Please design the seat that locates the battery on the floor of a mobile robot. The battery is a block 85 × 190 mm and 155 high, 4.6 kg, with square bottom edges. It is lowered in from above and pressed down by a separate clamp, so your part only stops it from sliding when the robot brakes or hits a kerb; take 5 g sideways, about 230 N.

It stands on a flat floor of 2 mm mild steel that is welded and painted as one unit. Measured from the battery's centre, two round clamp pillars of 12 mm stand 53 mm away along the short side's direction, and the hull's walls are 115 mm away in the other. The inside is dry. One per robot, 20 a year.

A shallow pan does this with one laser-cut blank and four folds, and in S235 it can be welded to the floor and painted with it. Four loose angle strips would each need placing in a jig.

The inside measures 89 × 194 mm, so the battery has 2 mm of play all round and drops in without being steered. When it stands centred, its square bottom edges are also clear of the bends, whose inside radius is 1.5 mm. Outside, the pan is 92 mm across, which leaves 1 mm to each pillar.

The sheet is 1.5 mm. The walls stand 14 mm high, enough to catch the battery low down while the clamp stops it from tipping. On a short wall, 230 N at the top edge gives about 230 × 13 / 32 = 93 MPa at the fold, so the corners need no welding.

The model, in build123d:

```python
"""Battery tray."""

import math
from build123d import *

def polar(radius, angle):
    return radius * math.cos(math.radians(angle)), radius * math.sin(math.radians(angle))


BATTERY_L = 85
BATTERY_W = 190
BATTERY_TRAY_T = 1.5
BATTERY_TRAY_H = 14


def outline(*corners):
    """A polygon through (x, y) or (x, y, radius)."""
    with BuildSketch() as shape:
        with BuildLine():
            Polyline(*[corner[:2] for corner in corners], close=True)
        make_face()
        for x, y, radius in (corner for corner in corners if len(corner) == 3):
            fillet(shape.vertices().sort_by_distance((x, y, 0))[0], radius)
    return shape.sketch


def folded(path, thickness, radius):
    """The section of a bent sheet. The path runs along its outside, and turns left at each bend."""
    points = [Vector(point) for point in path]
    lefts = [(b - a).normalized().rotate(Axis.Z, 90) for a, b in zip(points, points[1:])]
    inner = [point + (a + b) * (thickness / (1 + a.dot(b))) for point, a, b in zip(points, lefts[:1] + lefts, lefts + lefts[-1:])]
    faces = [[(p.X, p.Y, r) if 0 < k < len(path) - 1 else (p.X, p.Y) for k, p in enumerate(side)] for side, r in ((points, radius + thickness), (inner, radius))]
    return outline(*faces[0], *faces[1][::-1])


def pan(length, width, thickness, heights, radius=None):
    """A sheet on z = 0 with flanges folded up at +x, +y, -x and -y (height 0: none). Without a radius, the bends have one thickness inside."""
    radius = radius or thickness
    bend, slit = radius + thickness, thickness + 0.2
    with BuildPart() as sheet:
        low, high = [tuple(way * (size / 2 - bend * bool(heights[k])) for size, k in zip((length, width), ks)) for way, ks in ((-1, (2, 3)), (1, (0, 1)))]
        extrude(outline(low, (high[0], low[1]), high, (low[0], high[1])), thickness, dir=(0, 0, 1))
        for k, height in enumerate(heights):
            if height:
                reach, half = (length / 2, width / 2) if k % 2 == 0 else (width / 2, length / 2)
                left, right = bool(heights[(k + 1) % 4]), bool(heights[k - 1])
                end = Plane(origin=(*polar(half - bend * left, 90 * k + 90), 0), x_dir=(*polar(1, 90 * k), 0), z_dir=(*polar(1, 90 * k - 90), 0))
                extrude(end * folded([(reach - bend - 1, 0), (reach, 0), (reach, height)], thickness, radius), 2 * half - bend * (left + right), dir=end.z_dir)
                wall = outline((reach - thickness, bend + thickness), (reach, bend + thickness), (reach, height), (reach - thickness, height))
                extrude(end.offset((slit - bend) * left) * wall, 2 * half - slit * (left + right), dir=end.z_dir)  # closes the corners
    return sheet.part


room = 2 * BATTERY_TRAY_T + 4

result = pan(BATTERY_L + room, BATTERY_W + room, BATTERY_TRAY_T, [BATTERY_TRAY_H] * 4)
```
